The deck closes the top of the tail body, from the parachute hatch back to the rudder post, and holds the fin upright. Everything is measured aft from the seam with the hatch.

The body is 140 mm wide at the seam and tapers evenly to 14 mm at 616 mm. Its top edge is straight, and 8 mm square strips run along both upper corners from 11 to 543 mm. The hatch's hinge has four 2.2 mm screws at 7.5 mm, 14 and 42 mm either side of centre, driven into a batten below. When thrown open, the hatch lands on a foam block centred at 127 mm.

The 8 mm thick fin and its strake have tabs centred at 401, 476 and 568.5 mm, which are 20, 20 and 35 mm long; the first is the strake's. The last is the fin's keel, which reaches 58 mm below the deck's top and is glued to the front of the rudder post. Side wind and rudder push the fin with about 30 N, 110 mm up.

One per aircraft, 100 a year, outdoors.

One flat sheet does all of this, because the top edge of the body is straight here. I use 2 mm plywood, cut by laser and painted. The outline follows the body's taper out to the outer faces of the walls, so the deck is glued to the wall edges and the corner strips together.

The fin is the main load: 30 N × 110 mm = 3.3 N m, trying to tip it sideways. Three slots, 8.2 mm wide and 0.4 mm longer than the tabs, set fin and strake in line before the glue cures; the fin's own two keep it straight along 120 mm of deck. Against tipping it is the keel's depth that counts: 3.3 N m / 58 mm = 57 N sideways at its foot, on the post, and 57 + 30 = 87 N at the deck. The sheet takes that in its own plane, at 87 N / (35 × 2 mm) = 1.2 N/mm² on the last slot's edge, which is little for plywood. At the last slot the deck is only about 20 mm wide, which still leaves 6 mm of wood on each side.

The front edge stops 0.5 mm short of the seam's middle. Four 2.4 mm holes pass the hinge screws, whose threads bite in the batten and not in the thin sheet.

CAD program (OpenSCAD, mm):

```openscad
// Rear deck, where it lies in the aircraft: +x forward, +y to the left, z up from the floor.
//
// The seam with the hatch, from which the brief measures aft, is at x = -549 (TAPER_X).

$fn = 96;

SKIN = 2;
PLAY = 0.2;  // of a tab in its slot
SEAM = 0.5;  // from a cover's edge to the middle of the seam
CLEAR = 2.4;
TAPER_X = -549;
TAIL_X = -1165;
HALF = 70;
TOP = [[-120, 439], [TAIL_X, 405]];  // x, z
FLANK = [[TAPER_X, HALF, 150], [TAIL_X, 7]];  // x, y, radius of the bend
TAB = 20;
POST = 30;
WING_Z = 397;
FIN_T = 8;
KEEL_X = -1100;
FIN_TAB_X = -1025;
DORSAL_TAB_X = -950;
LEAF_SCREW_X = 7.5;
LEAF_SCREW_Y = [-42, -14, 14, 42];

KEEL_REAR = TAIL_X + POST;
FIN_SLOTS = [
    [(KEEL_REAR + KEEL_X) / 2, KEEL_X - KEEL_REAR],
    [FIN_TAB_X, TAB],
    [DORSAL_TAB_X, TAB]
];  // x and length

rise = (TOP[0][1] - TOP[1][1]) / (TOP[0][0] - TOP[1][0]);
slope = atan(rise);

// Where the top line passes x.
function height(x) = TOP[1][1] + rise * (x - TAIL_X);

// A place on the top line, with z square to the line and upward.
module station(x) {
    translate([x, 0, height(x)])
        rotate([0, -slope, 0])
            children();
}

module top_view() {
    radius = FLANK[0][2];
    turn = atan((FLANK[0][1] - FLANK[1][1]) / (FLANK[0][0] - FLANK[1][0]));
    centre = [TAPER_X + radius * tan(turn / 2), HALF - radius];
    steps = 12;
    left = [
        for (i = [0:steps])
            let (a = 90 + turn * i / steps)
                centre + radius * [cos(a), sin(a)],
        [FLANK[1][0], FLANK[1][1]]
    ];
    right = [for (i = [len(left) - 1:-1:0]) [left[i][0], -left[i][1]]];
    polygon(concat(left, right));
}

// A sheet under the top line, out to the sides' outer faces.
module panel(x0, x1) {
    drop = SKIN / cos(slope);
    intersection() {
        rotate([90, 0, 0])
            linear_extrude(height = 2 * HALF, center = true)
                polygon([
                    [x0, height(x0) - drop],
                    [x1, height(x1) - drop],
                    [x1, height(x1)],
                    [x0, height(x0)]
                ]);
        linear_extrude(height = 2 * WING_Z)
            top_view();
    }
}

difference() {
    panel(TAIL_X, TAPER_X - SEAM);

    station(TAPER_X)
        for (y = LEAF_SCREW_Y)
            translate([-LEAF_SCREW_X, y, 0])
                cylinder(d = CLEAR, h = 8 * SKIN, center = true);

    for (slot = FIN_SLOTS)
        station(slot[0])
            cube([slot[1] + 2 * PLAY, FIN_T + PLAY, 4 * SKIN], center = true);
}
```
